A removable pin is wanted for two plain hinges in an animatronic dinosaur, at the jaw and at the tip of the tail.

- It passes through two steel side plates with bronze bushes and a steel sleeve between them. The plates' outer faces are 92 mm apart.
- Bushes: 16 mm bore, closing to 15.96 mm when pressed in; 22 mm outside diameter, nearly flush with the outer faces; 14 mm long, of which 2 mm is a flange on the inner face of the 12 mm plate. Sleeve: 16 mm bore, 63.4 mm long.
- It goes in from one side and must not work its way out in either direction.
- A fitter must be able to take it out with hand tools once the skin is off.
- Load: 500 N across the hinge, half at each bush; up to about 35° of swing, thousands of times a week.
- Under a roof, greased.
- 60 a year.

A head on one end and a clip on the other hold the pin both ways, and the clip comes off with hand tools. The shank is 15.8 mm, which leaves 0.16 mm in the pressed bushes. The 22 mm head, 4 mm thick, covers the end of the bush.

From the head to the clip's groove is 92.6 mm, so the hinge has 0.6 mm of end play over the plates. The groove is 12 mm in diameter and 1.35 mm wide, for a DIN 6799 clip; 2.65 mm of full shank remains beyond it as a shoulder, and a 1 mm chamfer leads the pin in.

Each bush sees 250 / (15.8 × 14) = 1.1 MPa, so wear is the concern rather than strength. C45 is harder than the bronze, so in the bushes the wear falls on the cheap part. But nothing stops the pin from turning in the sleeve as well, steel on steel. The pressure there is only 500 / (15.8 × 63.4) = 0.5 MPa, so grease is enough, but the sleeve must get it too. The pin is specified as turned from 25 mm bar and zinc plated. But zinc is soft and would rub off the shank into the grease, so the plating must be left out before pins are made; under a roof the grease keeps rust away.

CAD program (build123d, mm):

```python
"""Hinge pin."""

from build123d import *

THICK = 12
KNUCKLE = 34
PIN_D = 16
PIN_PLAY = 0.2
END_PLAY = 0.3
CLIP = 1.35
HINGE_GRIP = 2 * (KNUCKLE + THICK + END_PLAY)


def clipped_end(grip):
    """A pin's running length, the groove for its DIN 6799 clip, and its end."""
    r = (PIN_D - PIN_PLAY) / 2
    return [(r, 0), (r, grip), (6, grip), (6, grip + CLIP), (r, grip + CLIP), (r, grip + 4), (r - 1, grip + 5), (0, grip + 5)]


HINGE_PIN = [(0, -4), (11, -4), (11, 0), *clipped_end(HINGE_GRIP)]
profile = HINGE_PIN

with BuildPart() as part:
    with BuildSketch(Plane.XZ):
        Polygon(*profile, align=None)
    revolve(axis=Axis.Z)

result = part.part
```
